Each of 20,000 servo motors a year needs its ratings and serial number shown on its frame for life. The frame is painted aluminium, 127 mm round and 62.5 mm long, and between two ribs it leaves a smooth strip 50 mm wide. A clear protective film, 29 mm round the frame and 41 mm along it, goes over the plate, and must stick to the paint on all four sides to keep coolant out. The frame can reach 110 °C.

The plate has to follow a round frame and lie flat under another film, so it is a film itself: self-adhesive PET, 0.2 mm thick and die-cut. A metal plate would need forming to the radius, and its thicker edge would lift the clear film.

It measures 25.5 mm round the frame and 35.5 mm along it. That leaves the clear film a border of 1.75 mm at the sides and 2.75 mm at the ends, where it sticks to the paint. On the 63.5 mm radius the plate spans only 23 degrees, so it can be read from one side, and it bends easily enough for the adhesive to hold it down.

The part in FreeCAD (millimetres):

```python
"""Nameplate."""

import math
import FreeCAD as App
import Part
from FreeCAD import Vector

FRAME_D = 127
LABEL = (25.5, 35.5)
FILM_T = 0.2


def label(width, length, radius):
    arc = math.degrees(width / (radius + FILM_T / 2))
    base = Vector(0, 0, -length / 2)
    film = Part.makeCylinder(radius + FILM_T, length, base, Vector(0, 0, 1), arc)
    film.rotate(Vector(0, 0, 0), Vector(0, 0, 1), 90 - arc / 2)
    return film.cut(Part.makeCylinder(radius, length, base))


result = label(*LABEL, FRAME_D / 2)
Part.show(result)
```
